- Holds stator and front rotor bearing of a robot joint's motor, behind its reducer. Three a robot, 150 a year.
- Datum: the face against the reducer, depths going back from it. The reducer has a 68 pilot bore, 2 deep.
- Stator: 70 across, bonded in, from depth 11 to 31. Its end turns stand 4 further forward, between diameters 45 and 65.
- Rotor: 0.5 from the stator all round. Its bearing, 37 × 7, lies at depth 3 to 10, with a 32 × 4 shaft seal in front.
- End plate: 70 pilot, face at depth 38.
- Four M4 screws on a 78 circle run through from the end plate to the reducer.
- The link's bore, 86.2, surrounds the first 18.5. Up to 38 W of winding heat must pass into it.
- Torque: 2.5 N m at most.

Heat and concentricity rule here; the torque is trifling. Aluminium 6061 conducts well and turns well. The outside is 86, which leaves 0.1 all round in the link's bore for thermal paste.

Everything is round, so it is turned from bar. The rotor has only 0.5 mm of air, so the stator's bore and the bearing's seat are cut in one chucking and share one axis.

The bearing lies level with the stator's end turns to keep the joint short. It sits in a 43 boss, and a recess round it, out to 67, takes the turns with 1 mm to spare on every side. Between the recess and the reducer 6 mm of wall remains.

In front, a 1.8 high pilot centres the housing in the reducer, and the seal's bore runs through it. The wall round the stator is 8 thick; the 4.5 holes run down its middle with 1.75 each side. That is thin, but it only guides the screws.

The part in FreeCAD (millimetres):

```python
"""Large motor housing. The face against the reducer lies at z = -51.5; depths go back from it toward -z."""

import math
import FreeCAD as App
import Part
from FreeCAD import Vector

spline_end = -51.5
case = 86
pilot = 68
tie_pcd = 78
tie_m = 4
bearing_d = 37
bearing_w = 7
nest = 4
stator = 70
stack = (-82.5, -62.5)
wall_end = -61.5
case_end = -89.5
seal = 32
LEAD_IN = 0.5
SLIP, TIGHT = 0.04, 0.01  # clearance of a pilot, taken off the shaft; interference of a ball bearing's rings
NEST_BOSS = 43  # the large rotor's bearings lie in bosses that reach into the winding's end turns
CLEAR = {2.5: 2.9, 3: 3.4, 4: 4.5, 5: 5.5, 6: 6.6, 8: 9}
UP = Vector(0, 0, 1)


def polar(r, angle):
    return r * math.cos(math.radians(angle)), r * math.sin(math.radians(angle))


def circle_of(pcd, count, start=0):
    return [polar(pcd / 2, start + 360 * k / count) for k in range(count)]


def turned(profile):
    """Revolves a profile of (diameter, z) about the z axis."""
    points = [Vector(d / 2, 0, z) for d, z in profile]
    half = Part.Face(Part.makePolygon(points + points[:1]))
    return half.revolve(Vector(0, 0, 0), UP, 360)


def housing_holes():
    return [Part.makeCylinder(CLEAR[tie_m] / 2, spline_end - case_end + 2, Vector(x, y, case_end - 1), UP)
            for x, y in circle_of(tie_pcd, 4, 45)]


def housing_profile():
    """The shaft seal sits in front of the bearing, and keeps the gear's grease out of motor and brake."""
    c, top, spigot, bore = LEAD_IN, spline_end + 1.8, pilot - SLIP, bearing_d - TIGHT
    return [
        (seal, top - c), (seal + 2 * c, top),
        (spigot - 2 * c, top), (spigot, top - c), (spigot, spline_end),
        (case, spline_end), (case, case_end + c), (case - 2 * c, case_end),
        (stator + 2 * c, case_end), (stator, case_end + c), (stator, stack[1]),
        (stator - 3, stack[1]), (stator - 3, wall_end + nest),
        (NEST_BOSS, wall_end + nest), (NEST_BOSS, wall_end),
        (bore + 2 * c, wall_end), (bore, wall_end + c), (bore, wall_end + bearing_w),
        (seal, wall_end + bearing_w),
    ]


result = turned(housing_profile()).cut(housing_holes())
Part.show(result)
```
